A robot's forearm rolls on a crossed roller bearing of 70 x 100 x 13 mm, and a ring in front must clamp its outer race and hold an 80 x 100 x 10 mm lip seal that keeps the gear oil in. Measured forward from the bearing's front face, the housing's face lies at -1.65 mm, with eight M4 threads on a 116 mm circle and, round the bearing, a groove 2.1 mm wide and 1 mm deep with an O-ring of 1.5 mm cord, which the ring must squeeze; the turning forearm begins at 14 mm; an 80 mm hub turns inside, and the head of an oil plug leaves 70 mm of radius free. The bearing may tilt with up to 610 N m. Coolant mist reaches the ring, the forearm's zero position must be readable at it, against a mark on the forearm that then stands midway between two of the threads, and 3,000 are made a year.

One turned ring does both jobs, so the seal sits on the bearing's own axis. 6061 is strong enough, and anodising protects it from coolant.

At the back, a 1.5 mm deep register of 100.04 mm centres the ring on the bearing itself. It stops 0.15 mm short of the housing, so the screws press on the race and not on the casting. The ring's back squeezes the O-ring to 1.15 mm, by 23 %, which shuts this gap to the oil. A 2.5 mm thick lip with a 90 mm bore bears on the outer race only. In front of it, a 100 mm bore, 10.5 mm deep, takes the seal.

The full tilting moment adds 4 x 610 / (8 x 0.116) = 2.6 kN to the most loaded M4. The screw heads sit in 6 mm deep counterbores, because the forearm passes 1 mm in front of the ring. A 2 mm drilled mark on the rim shows zero.

The part in FreeCAD (millimetres):

```python
"""J4 seal ring. z points forward along the forearm's roll axis, and the bearing's front face lies at z = 253."""

import math
import FreeCAD as App
import Part
from FreeCAD import Vector

X, Z = Vector(1, 0, 0), Vector(0, 0, 1)


def polar(radius, angle):
    return radius * math.cos(math.radians(angle)), radius * math.sin(math.radians(angle))


def bolt_circle(z, diameter, count, first=0):
    return [Vector(*polar(diameter / 2, first + 360 * k / count), z) for k in range(count)]


CLEAR = {3: 3.4, 4: 4.5, 5: 5.5, 6: 6.6, 8: 9, 10: 11, 16: 18}  # ISO 273
SINK = {3: 6, 4: 8, 5: 10, 6: 11, 8: 15, 10: 18}
PLAY = 0.04
EDGE = 0.4
REGISTER = 1.5
MARK = (2, 1.5)
DRUM_FRONT = 253
START, END = DRUM_FRONT - REGISTER, 266
OUTSIDE = 132 / 2
SPIGOT, LIP, SEAT = (100 + PLAY) / 2, 90 / 2, 100 / 2


def half_section(points):
    """A closed outline of (radius, z), to revolve about Z."""
    corners = [Vector(r, 0, z) for r, z in points]
    return Part.Face(Part.makePolygon(corners + corners[:1]))


ring = half_section([
    (OUTSIDE - EDGE, START),
    (OUTSIDE, START + EDGE),
    (OUTSIDE, END - EDGE),
    (OUTSIDE - EDGE, END),
    (SEAT + EDGE, END),
    (SEAT, END - EDGE),
    (SEAT, 255.5),
    (LIP + EDGE, 255.5),
    (LIP, 255.5 - EDGE),
    (LIP, DRUM_FRONT + EDGE),
    (LIP + EDGE, DRUM_FRONT),
    (SPIGOT, DRUM_FRONT),
    (SPIGOT, START + EDGE),
    (SPIGOT + EDGE, START),
]).revolve(Vector(0, 0, 0), Z, 360)

cutters = []
for point in bolt_circle(END, 116, 8, 22.5):
    cutters.append(Part.makeCylinder(SINK[4] / 2, 4.5 + REGISTER + 1, point + Z, -Z))
    cutters.append(Part.makeCylinder(CLEAR[4] / 2, END - START + 2, point + Z, -Z))

# zero mark
d, depth = MARK
cutters.append(Part.makeCylinder(d / 2, depth + 1, Vector(OUTSIDE + 1, 0, 263), -X))

result = ring.cut(cutters).removeSplitter()
Part.show(result)
```
